At the handle's end of a training machine's cable, this fitting joins the cable to a flat steel eye.

Datum: the end face of the rubber stop that rides on the cable behind it. The handle's side is positive.

- Cable: 5 mm over its coat, arriving along the axis. It ends in a swaged steel ball, 8 mm in diameter, on a 5.6 mm shank.
- The rubber stop has a 12 mm bore, 19 mm deep from the datum, and must be carried centrally.
- The eye is 4.76 mm thick and 21 mm wide. It turns on a 7.9 mm pin, 41 mm ahead of the datum, and extends 9.6 mm behind the pin.
- The pin's head and clip are 19.35 mm apart.
- The eye may rock only a few degrees.
- Pull: 360 N, repeated at every stroke.
- Hands touch it, so no sharp edges.
- 2,400 a year.

Everything lies on one axis, so the part is turned from S235 bar, then slotted, cross-drilled, tumbled and zinc plated.

The body is 19.05 mm in diameter, which leaves 0.3 mm between the pin's head and clip, and 50 mm long. Behind the datum an 18 mm shank, 11.8 mm in diameter, fills the rubber stop's bore.

The ball drops in from the front through an 8.5 mm bore and bears on its floor, 14 mm ahead of the datum. A 6 mm hole leads on through the shank. It passes the cable and the ball's shank but not the ball, so no screw has to grip the rope. The clevis must be threaded on before both cable ends are swaged.

The slot is 5.2 mm wide and 19 mm deep. Its floor is 0.4 mm behind the eye's end, which limits the rocking.

At the pin hole about 80 mm² of steel remains: 360 / 80 = 4.5 MPa. Fit sets the sizes here, not strength.

The part in FreeCAD (millimetres):

```python
"""Clevis. The cable's swaged terminal bears on the floor of its bore; its shank carries the rubber stop."""

import FreeCAD as App
import Part
from FreeCAD import Vector

CLEVIS_D, CLEVIS_L, CLEVIS_SHANK, CLEVIS_SHANK_L, CLEVIS_SLOT, CLEVIS_PIN_AT = 19.05, 50, 12, 18, (5.2, 19), 41
CLEVIS_HOLE, CLEVIS_BORE, CLEVIS_SEAT = 6, 8.5, 14
END_PIN_HOLE = 8

r, shank = CLEVIS_D / 2, CLEVIS_SHANK / 2 - 0.1
profile = [(0, -CLEVIS_SHANK_L), (shank - 1, -CLEVIS_SHANK_L), (shank, 1 - CLEVIS_SHANK_L), (shank, 0), (r, 0),
           (r, CLEVIS_L - 2), (r - 2, CLEVIS_L), (0, CLEVIS_L)]
outline = Part.makePolygon([Vector(x, 0, z) for x, z in profile + profile[:1]])
clevis = Part.Face(outline).revolve(Vector(0, 0, 0), Vector(0, 0, 1), 360)

hole = Part.makeCylinder(CLEVIS_HOLE / 2, CLEVIS_SHANK_L + CLEVIS_L + 2, Vector(0, 0, -CLEVIS_SHANK_L - 1))
bore = Part.makeCylinder(CLEVIS_BORE / 2, CLEVIS_L - CLEVIS_SEAT, Vector(0, 0, CLEVIS_SEAT))
slot = Part.makeBox(
    CLEVIS_SLOT[0], CLEVIS_D + 2, CLEVIS_SLOT[1],
    Vector(-CLEVIS_SLOT[0] / 2, -CLEVIS_D / 2 - 1, CLEVIS_L - CLEVIS_SLOT[1]),
)
pin_hole = Part.makeCylinder(
    END_PIN_HOLE / 2, CLEVIS_D + 2, Vector(-CLEVIS_D / 2 - 1, 0, CLEVIS_PIN_AT), Vector(1, 0, 0)
)

result = clevis.cut(hole).cut(bore).cut(slot).cut(pin_hole).removeSplitter()
Part.show(result)
```
